A thin cable and an air hose, bundled to 10 mm, pass a servo motor twice on a robot's elbow. They need a backing there that keeps them off the motor's recessed corners.

Datum: the motor's axis and its mounting face, measured rearward and upward.

- The motor's side has two M5 threads, 10 mm deep, 123 mm behind the face and 22 mm above and below the axis.
- The same two points hold a bought clip each, 2 mm thick under its screw.
- That side is flat only to 43 mm above and below the axis; beyond, the corners are cut back.
- From the clips the bundles run forward, then bend upward past the motor's top edge, 65 mm above the axis: the upper one 55 mm behind the face, the lower one 25 mm.
- Cleanroom, wiped down. Only the bundles' own weight acts.
- 150 a year.

With almost no load, a flat plate is enough, held by the clips' own screws. It is laser-cut from 3 mm stainless 304, which needs no paint where leads may rub.

The shape follows the leads. Below, a strip 48 mm wide carries the lower of the two 5.5 mm holes. Above, the plate carries the other, widens to 137 mm and reaches forward to 10 mm behind the motor's face, since the lower bundle turns upward 25 mm behind that face. A plate that ended where the upper bundle turns, 55 mm behind the face, would be only 92 mm wide, but the lower bundle would cross the recessed corner 30 mm ahead of it, with nothing behind it. The plate ends 84 mm above the axis, 19 mm over the motor's top edge, and so bridges that corner under both bundles. All corners have a 6 mm radius.

Plate and clip together are 5 mm thick, so an M5 × 12 screw still has 7 mm of thread in the motor.

The part in CadQuery (millimetres):

```python
"""Cable bracket. x runs forward and y upward from the robot's elbow: the motor's axis lies at y = 250, its mounting face at x = 75, and its side at z = 0."""

import cadquery as cq

ELBOW_RISE = 250
CLEAR = {3: 3.4, 4: 4.5, 5: 5.5, 6: 6.6, 8: 9, 10: 11, 12: 13.5, 16: 17.5, 20: 22}

BRACKET_SCREWS = [(-48, ELBOW_RISE - 22), (-48, ELBOW_RISE + 22)]  # the threads in the motor's side
t = 3
corners = [(-72, 190), (-24, 190), (-24, 262), (65, 262), (65, 334), (-72, 334)]

result = (
    cq.Workplane("XY")
    .polyline(corners)
    .close()
    .extrude(t)
    .edges("|Z")
    .fillet(6)
    .faces(">Z")
    .workplane(origin=(0, 0, t))
    .pushPoints(BRACKET_SCREWS)
    .hole(CLEAR[5])
)
```
